- A drone has landed off-centre, and this bar pushes it sideways across a flat deck. One design serves all four sides.
- Ends: rest on sliding blocks with M6 threads pointing up, 1,630 mm apart. Each block is 35 mm wide.
- Pads: 10 mm high, on the bar's inner face, centred 425 mm to one side of its middle and 380 mm to the other. Each has two M4 threads in its back, 60 mm apart. Some bars carry one pad only.
- Height: bars of the other pair cross 15 mm higher, with glide pads 2.5 mm thick glued beneath them.
- Push: at most 200 N, possibly all at one pad. One pair also pushes the drone lengthwise, with its tail fin against the bare bar at mid-length.
- Rain and sun; 40 a year.

With 15 mm between tiers the bar must be flat, and its stiffness must lie in the direction of the push. I use 25 × 12 × 2 mm tube in 6063-T6, laid flat. That leaves 3 mm between crossing bars, or 0.5 mm at the glide pads, which slide on the lower bar if the upper one sags. It is sawn to 1,665 mm, which covers both blocks, then drilled and anodised.

Vertical 6.6 mm holes at the ends take the block screws. Each screw passes through a spacer inside the tube, 12 mm across and 8 mm high, so that tightening doesn't crush the walls. Each pad position has two 4.5 mm holes in the inner wall and 7.5 mm holes opposite. The screw heads pass in from behind and bear on the inside of the wall, so nothing sticks out. Both positions are drilled in every bar, which keeps one part for four places.

With 200 N at the 380 mm pad, bending is 200 × 435 × 1,195 / 1,630 = 64 N m, or about 150 MPa across the holes. The bar then bows about 18 mm at the pad. With 200 N from the fin at mid-length, bending is 200 × 1,630 / 4 = 82 N m, or about 117 MPa in the undrilled tube, and the bow is about 30 mm. I accept both, since the opposite bar bows alike.

CAD program (build123d, mm):

```python
"""Centring bar."""

import math
from collections import namedtuple
from build123d import *

DECK = 1660
PROFILE = 30
EDGE = (DECK - PROFILE) / 2
BAR_TUBE = {"type": "box", "w": 25, "h": 12, "wall": 2, "r": 2.5}
BLOCK_W = 35
CONTACT_X = -425
FIN_X = 380
Bore = namedtuple("Bore", "at along d depth tap blind sink pitch", defaults=(False, False, 0, None))
Stock = namedtuple("Stock", "section length holes mitre", defaults=((), 0))
COARSE = {3: 0.5, 4: 0.7, 5: 0.8, 6: 1, 8: 1.25, 10: 1.5, 12: 1.75, 16: 2}
Y = Vector(0, 1, 0)
CUT = Mode.SUBTRACT
BOTH = (-1, 1)


def pitch_of(hole):
    return hole.pitch or COARSE[hole.d]


def drill(holes):
    """Drilled, tapped and countersunk holes. A blind thread is drilled three pitches deeper, to a point."""
    tools = []
    for hole in holes:
        plane = Plane(origin=hole.at, z_dir=hole.along)
        tools.append(Solid.make_cylinder(hole.d / 2, hole.depth, plane))
        if hole.blind:
            core, deep = (hole.d - pitch_of(hole)) / 2, hole.depth + 3 * pitch_of(hole)
            tools += [Solid.make_cylinder(core, deep, plane), Solid.make_cone(core, 0, 0.6 * core, plane.offset(deep))]
        if hole.sink:
            tools.append(Solid.make_cone(hole.sink / 2, 0, hole.sink / 2, plane))
    if tools:
        add(tools, mode=CUT)


def cross_section(section):
    with BuildSketch() as cut:
        kind, wall = section["type"], section.get("wall")
        if kind == "box":
            RectangleRounded(section["w"], section["h"], section["r"])
            RectangleRounded(section["w"] - 2 * wall, section["h"] - 2 * wall, section["r"] - wall, mode=CUT)
        elif kind == "rect":
            Rectangle(section["w"], section["h"])
        elif kind == "angle":
            Rectangle(section["w"], wall, align=Align.MIN)
            Rectangle(wall, section["h"], align=Align.MIN)
        elif kind == "polygon":
            Polygon(*section["outline"], align=None)
            Circle(section["core"] / 2, mode=CUT)
        else:
            Circle(section["d"] / 2)
            if wall:
                Circle(section["d"] / 2 - wall, mode=CUT)
    return cut.sketch


def upright_holes(xs, d, high, **words):
    return [Bore((x, 0, high / 2), (0, 0, -1), d, high, **words) for x in xs]


def inner_screw_holes(points, way, size, wall, d, head):
    """A screw that goes this way bears on the inside of a tube's far wall; its head passes the near one."""
    return [hole for at in points for hole in (Bore(Vector(at) - way * size / 2, way, head, wall), Bore(Vector(at) + way * size / 2, -way, d, wall))]


BAR_LENGTH = 2 * EDGE + BLOCK_W
PAD_SCREWS_X = (-30, 30)
CENTRING_BAR = Stock(BAR_TUBE, BAR_LENGTH, upright_holes((-EDGE, EDGE), 6.6, BAR_TUBE["h"])
                     + inner_screw_holes([(at + x, 0) for at in (CONTACT_X, FIN_X) for x in PAD_SCREWS_X], -Y, BAR_TUBE["w"], BAR_TUBE["wall"], 4.5, 7.5))
stock = CENTRING_BAR

with BuildPart() as bar:
    extrude(Plane.YZ * cross_section(stock.section), stock.length / 2, both=True)
    for end in BOTH if stock.mitre else ():
        corner = (end * stock.length / 2, -stock.section["w"] / 2, 0)
        split(bisect_by=Plane(origin=corner, z_dir=(end, math.tan(math.radians(stock.mitre)), 0)), keep=Keep.BOTTOM)
    drill(stock.holes)

result = bar.part
```
